- Job: closes the gap where a waiter robot's leg enters its domed base cover, so that spilled soup can't run into the electrics below.
- Datum: floor under the robot's axis, z up, mm.
- Dome: a shell 2.5 thick, outside radius 256, centred at z = 38, so its top is at z = 294. The leg's hole is 104 across on a vertical axis 98 to the side.
- The leg's foot flange, 76 square with 10 mm corner radii, must pass down through the collar when the figure is refitted.
- Around it above the dome stands the shin shell, which leaves a circle 114 across.
- No load but its own weight; wet wiping and warm spills.
- 240 a year.

The collar has to be a dam with a clear bore. The flange measures 99.2 mm over its rounded corners, so I make the bore 100.6 mm, which leaves 0.7 mm all round. The rim is level at z = 300, 6 mm above the top of the dome, so liquid runs off the dome before it can reach the bore.

The lower end has to follow a sphere cut off-centre: the wall is about 10 mm high toward the robot's middle and 55 mm on the outside. That saddle shape suits printing in PETG, with the level rim on the bed and no tooling. A 1.6 mm thick spigot drops through the hole and 1 mm past the shell. Above it the wall doubles to 3.2 mm, and the step rests on the dome's outside. Both have 0.1 mm for adhesive, which seals the joint as well as holding it. Small chamfers on the saddle edges ease the spigot in.

The model, in build123d:

```python
"""Leg collar. Bonded in a leg's hole, inside the shin, it keeps spills out of the base and lets the foot flange pass."""

from build123d import *

DOWN = (Align.CENTER, Align.CENTER, Align.MAX)
FAR = 2000
WALL = 2.5
BOND = 0.1
DOME_R, DOME_Z = 256, 38  # a sphere and the height of its centre
LEG_X = 98
LEG_HOLE_D, LEG_COLLAR_Z, LEG_COLLAR_WALL = 104, 300, 1.6


def dome_body(inset):
    with BuildPart() as body:
        with Locations((0, 0, DOME_Z)):
            Sphere(DOME_R - inset)
    return body.part


seat = LEG_HOLE_D / 2 - BOND
with BuildPart() as collar:
    for radius, inset in ((seat, WALL + 1), (seat + LEG_COLLAR_WALL, -BOND)):
        with BuildPart() as tube:
            with Locations((LEG_X, 0, LEG_COLLAR_Z)):
                Cylinder(radius, LEG_HOLE_D, align=DOWN)
            add(dome_body(inset), mode=Mode.SUBTRACT)
            chamfer(tube.faces().filter_by(GeomType.SPHERE).edges().filter_by(lambda e: e.length > radius), LEG_COLLAR_WALL / 2)
    with Locations((LEG_X, 0)):
        Hole(seat - LEG_COLLAR_WALL, FAR)

result = collar.part
```
